- A cylinder's eye swings on a fixed pin of 34.93 mm diameter. Something must keep the pin from turning in its lugs and from sliding through toward its far end. A washer at that end stops it the other way.
- Datum: pin axis, at the outer face of one lug. The lug's boss there is 54 mm in diameter.
- The pin, of 42CrMo4, ends 13.9 mm beyond that face. A grease nipple in its end must stay free.
- A bar 60 mm long and 12.7 mm high is fixed to the lug plate. Its near edge is straight and lies 34.5 mm from the pin's axis.
- Load: the eye turns under 81 kN. With a friction of 0.15 that puts 81 × 0.15 × 17.5 = 213 N m on the pin.
- Fifteen a year. The pin must come out for service.

A small plate fixed to the pin, with one straight edge against the bar, stops the turning. Lying on the lug's face, it also stops the pin from sliding through. It lifts out with the pin.

It is laser-cut from 7.94 mm S355. The straight edge is 34 mm from the axis, which leaves 0.5 mm to the bar for easy fitting. The plate is 54 mm wide with 8 mm corners, so the edge bears up to 19 mm off centre. The pin can turn about 1.5° before it stops, and the edge then takes 213 / 0.019 = 11 kN.

The hole is 35.33 mm, 0.2 mm clear round the pin. About 6 mm of pin stands out of the plate for a ring of fillet weld, and the nipple in the end stays open. The pin's steel has to be preheated for that weld.

The part in FreeCAD (millimetres):

```python
"""Large flag."""

import FreeCAD as App
import Part
from FreeCAD import Vector

T8 = 7.94
WELD_GAP = 0.2
PIN_PLAY = 0.07  # off the pin
BIG_PIN = 35
FLAG = 54
FLAG_TAIL = 34
FLAG_ROUND = 8


def plate(shape, thick, cut=()):
    """A plate of this outline, with cut holes (x, y, diameter)."""
    part = shape.extrude(Vector(0, 0, thick))
    for x, y, d in cut:
        part = part.cut(Part.makeCylinder(d / 2, thick + 2, Vector(x, y, -1)))
    return part


def rectangle(x0, y0, x1, y1, r):
    k = r * (1 - 0.5 ** 0.5)  # from the corner to the middle of its arc

    def line(a, b):
        return Part.makeLine(Vector(*a), Vector(*b))

    def arc(a, b, c):
        return Part.Arc(Vector(*a), Vector(*b), Vector(*c)).toShape()

    return Part.Face(Part.Wire([
        line((x0 + r, y0, 0), (x1 - r, y0, 0)),
        arc((x1 - r, y0, 0), (x1 - k, y0 + k, 0), (x1, y0 + r, 0)),
        line((x1, y0 + r, 0), (x1, y1 - r, 0)),
        arc((x1, y1 - r, 0), (x1 - k, y1 - k, 0), (x1 - r, y1, 0)),
        line((x1 - r, y1, 0), (x0 + r, y1, 0)),
        arc((x0 + r, y1, 0), (x0 + k, y1 - k, 0), (x0, y1 - r, 0)),
        line((x0, y1 - r, 0), (x0, y0 + r, 0)),
        arc((x0, y0 + r, 0), (x0 + k, y0 + k, 0), (x0 + r, y0, 0)),
    ]))


pin = BIG_PIN

result = plate(rectangle(-FLAG / 2, -FLAG_TAIL, FLAG / 2, FLAG / 2, FLAG_ROUND), T8, [(0, 0, pin - PIN_PLAY + 2 * WELD_GAP)])
Part.show(result)
```
